A pressure-sensing rubber bumper, 440 long, must be held on the flat end wall of a warehouse vehicle and be replaceable by sliding it out sideways. Its foot is 19.6 high and 3.5 thick, on a neck 10.6 high and 2 long; two skirts, 24.4 apart inside, reach from there to the wall, 11 away, and hide whatever holds it. The wall offers M5 threads at 62 and 186 either side of the middle, the inner pair in an aluminium bar behind it, and a 12 mm hole 95 to one side for the bumper's lead, whose plug is 10 in diameter. Two per vehicle, 300 a year, with pushes up to about 500 N toward the wall.

The foot and neck call for a C-shaped rail. The bumper's supplier stocks a suitable rail in 6063 aluminium, so at 300 a year there is no reason to pay for a die. It is sawn to 440 and drilled.

The section is 24 high and 11 deep with 2 mm walls, so it fits between the skirts. Its 11 mm slot takes the neck with 0.2 of play on each side, and also lets a 9.5 mm button head through to the back wall. The inner depth of 7 leaves 3.5 behind the foot, so the rubber slides over the 2.75 high screw heads.

Four 5.5 holes match the wall's threads and spread the hold over the length. A 17 mm hole, 95 from the middle, lets the lead and its plug pass. The back lies flat on the wall, so pushes go straight through.

CAD program (build123d, mm):

```python
"""Edge track."""

from build123d import *

CLEAR = {2: 2.4, 3: 3.4, 4: 4.5, 5: 5.5, 6: 6.6, 8: 9, 10: 11}  # clearance holes
EDGE_L = 440
TRACK_H, TRACK_D, TRACK_WALL, TRACK_SLOT = 24, 11, 2, 11  # aluminium C under the rubber
BUMPER_SCREWS, CLINCH_SCREWS = (-62, 62), (-186, 186)  # the track's screws: into the bar, and beyond its ends into the wall
EDGE_LEAD_X = 95
TRACK_LEAD_HOLE = 17


def mirrored(upper):
    return upper + [(u, -v) for u, v in reversed(upper)]


def track_section():
    h, lip, slot = TRACK_H / 2, TRACK_D - TRACK_WALL, TRACK_SLOT / 2
    with BuildSketch() as section:
        Polygon(*mirrored([(0, h), (TRACK_D, h), (TRACK_D, slot), (lip, slot), (lip, h - TRACK_WALL), (TRACK_WALL, h - TRACK_WALL)]), align=None)
        fillet(section.vertices(), 0.5)
    return section.sketch


with BuildPart() as track:
    extrude(Plane.YZ * track_section(), amount=EDGE_L / 2, both=True)
    with BuildSketch(Plane.XZ):
        with Locations(*[(x, 0) for x in BUMPER_SCREWS + CLINCH_SCREWS]):
            Circle(CLEAR[5] / 2)
        with Locations((-EDGE_LEAD_X, 0)):
            Circle(TRACK_LEAD_HOLE / 2)
    extrude(amount=-TRACK_WALL, mode=Mode.SUBTRACT)

result = track.part
```
